The neutral terminals of a panelboard stand on a moulded base, 57 × 198 mm, screwed to an earthed steel pan. Put insulation between them and the pan, and between them and the phase lug on their right.

From the base's centre and the pan's face, with x to the right and y up:

- Neutral metal spans x −64 to 31. Screw heads in the base come down to 2.2 mm above the pan.
- The phase lug's side is at x 35, from y 1 to 55 and from 78 to 106 mm above the pan.
- Two M6 screws hold the base at y ±92.
- A lined steel bracket fills the corner left of x −70 and below y −90.
- A hinged guard closes 126 mm above the pan.

Dry indoor air, 277 V to neutral. One per panel, 2,000 a year.

Both faces to be covered meet at a right angle, so one folded sheet does it. I use 1.5 mm vulcanised fibre, cut on a steel-rule die and bent hot.

The floor lies under the base and runs from x −78, 14 mm past the neutral metal, to 33.5. It is unbroken under the screw heads, which clear it by 0.7 mm. The wall stands between the neutral metal and the phase lug, with 1 mm to one and 1.5 to the other. It is 118 mm high: 12 above the lug and 8 below the closed guard.

The sheet is 198 mm long, like the base. Open slots 7.5 mm wide at both ends let the base's screws clamp it. A 9 mm notch in the lower left corner lets the bracket stand straight on the pan.

The part in CadQuery (millimetres):

```python
"""Neutral shield."""

import cadquery as cq

SHIELD_T, SHIELD_LEFT, SHIELD_RIGHT, SHIELD_H, SHIELD_NOTCH = 1.5, -78, 33.5, 118, 9
FOOT_LONG = 198
FOOT_SCREW_Y = 92
FOOT_SLOT = 7.5

shield = (
    cq.Workplane("XZ")
    .polyline([
        (SHIELD_LEFT, 0),
        (SHIELD_RIGHT, 0),
        (SHIELD_RIGHT, SHIELD_H),
        (SHIELD_RIGHT - SHIELD_T, SHIELD_H),
        (SHIELD_RIGHT - SHIELD_T, SHIELD_T),
        (SHIELD_LEFT, SHIELD_T),
    ])
    .close()
    .extrude(FOOT_LONG / 2, both=True)
)
shield = shield.edges(cq.selectors.NearestToPointSelector((SHIELD_RIGHT - SHIELD_T, 0, SHIELD_T))).fillet(SHIELD_T)
shield = shield.edges(cq.selectors.NearestToPointSelector((SHIELD_RIGHT, 0, 0))).fillet(2 * SHIELD_T)

# a notch lets the panel bracket run straight to the pan
notch = (
    cq.Workplane("XY", origin=(SHIELD_LEFT, -FOOT_LONG / 2, 0))
    .box(SHIELD_NOTCH, SHIELD_NOTCH, SHIELD_T, centered=False)
)

# The open slots for the two screws that hold the neutral on the pan.
foot_slots = (
    cq.Workplane("XY")
    .rarray(1, 2 * FOOT_SCREW_Y + FOOT_SLOT, 1, 2)
    .slot2D(2 * FOOT_SLOT, FOOT_SLOT, 90)
    .extrude(SHIELD_T)
)

result = shield.cut(notch).cut(foot_slots)
```
